Each phase of our 690 V, 630 A switch breaks in two places, and this is the standing half of one break. It hangs in a slot of a copper terminal 6 mm thick. The slot is 8.1 mm wide and runs from 25 to 45.5 mm from the pole's centre plane.

Depths count from the terminal's front face. Two sprung blades, 6.6 mm apart, reach 36 mm out. At OFF their horns lie 36.6 mm deep and their lands 38.6 mm. They come forward 25 mm and slide on, one each side. I want a 10 mm gap at OFF and 7 mm of flat overlap at ON.

Each blade end presses with up to 45 N. Twelve phase faces go on together while four neutral faces already slide flat; the drive can give about 360 N.

The blades' carrier comes out to 15 mm from the centre plane. An insulating tray reaches 23 mm, down to 3.5 mm deep. Yearly need: 12,000.

The section is the same along the whole piece, so it is sawn from drawn copper strip that already has its bevels. It is silvered once it is brazed into the terminal.

It is 26.6 mm high, which leaves 36.6 - 26.6 = 10 mm of gap. The last 6 mm taper from 8 to 5.2 mm, so the edge enters between the blades with 0.7 mm to spare on each side. The 25 mm stroke then leaves 7 mm of flat overlap.

The taper is 13° a side. At a friction of 0.2 the phase faces take 12 x 45 x tan(13.1° + 11.3°) = 245 N and the neutral faces 4 x 45 x 0.2 = 36 N. That makes about 280 N, within the drive's 360.

The inner end is cut at 16°. The free edge starts at 17 mm, 2 mm from the carrier, and gives the blades about 16 mm of length to bear on. Higher up, the slant clears the tray. Just under the terminal 22.6 x 8 mm remain: 630/181 = 3.5 A/mm².

CAD program (FreeCAD, mm):

```python
"""Fixed contact. Y counts from the pole's centre plane, and Z from the free edge up to the terminal's front face, at KNIFE_H.
TERMINAL_Z, CARRIER_Z and KNIFE_Z count from the switch's back."""

from math import radians, tan

import FreeCAD as App
import Part
from FreeCAD import Vector

BAR_T = 6
SWITCH_FLOOR = 4
TERMINAL_Z = 61.5
GAP = 10
KNIFE_T, KNIFE_Y0, KNIFE_Y1, KNIFE_MITRE = 8, 17, 45.5, 16  # 180 mm2 under the terminal
BEVEL_H, BEVEL_W = 6, 1.4  # 13 degrees: at a friction of 0.2 the blades go on with 280 N
BLADE_H = 20
CARRIER_FLOOR = 3.4
OVERRUN = 3.5  # room beyond each end of the stroke, in which the buffers stop the carrier
CARRIER_Z = SWITCH_FLOOR + OVERRUN
KNIFE_Z = CARRIER_Z + CARRIER_FLOOR + BLADE_H + GAP
KNIFE_H = TERMINAL_Z + BAR_T - KNIFE_Z


def outline(*corners):
    return Part.Face(Part.makePolygon([*corners, corners[0]]))


def through(face, direction, width):
    """Extrudes the face evenly to both sides of its plane."""
    return face.translated(direction * (-width / 2)).extrude(direction * width)


def both_sides(half):
    """A line that is symmetric about X = 0, from its right half."""
    return [(-x, z) for x, z in reversed(half)] + half


def knife_section(lead):
    return both_sides([(KNIFE_T / 2 - BEVEL_W, -lead), (KNIFE_T / 2, BEVEL_H - lead), (KNIFE_T / 2, KNIFE_H)])


lead = 0

foot, head = (Vector(0, KNIFE_Y0 + z * tan(radians(KNIFE_MITRE)), z) for z in (-lead, KNIFE_H))
side = outline(foot, Vector(0, KNIFE_Y1, -lead), Vector(0, KNIFE_Y1, KNIFE_H), head)
section = outline(*[Vector(x, 0, z) for x, z in knife_section(lead)])
piece = through(side, Vector(1, 0, 0), KNIFE_T).common(through(section, Vector(0, 1, 0), 2 * KNIFE_Y1))

result = piece.removeSplitter()
Part.show(result)
```
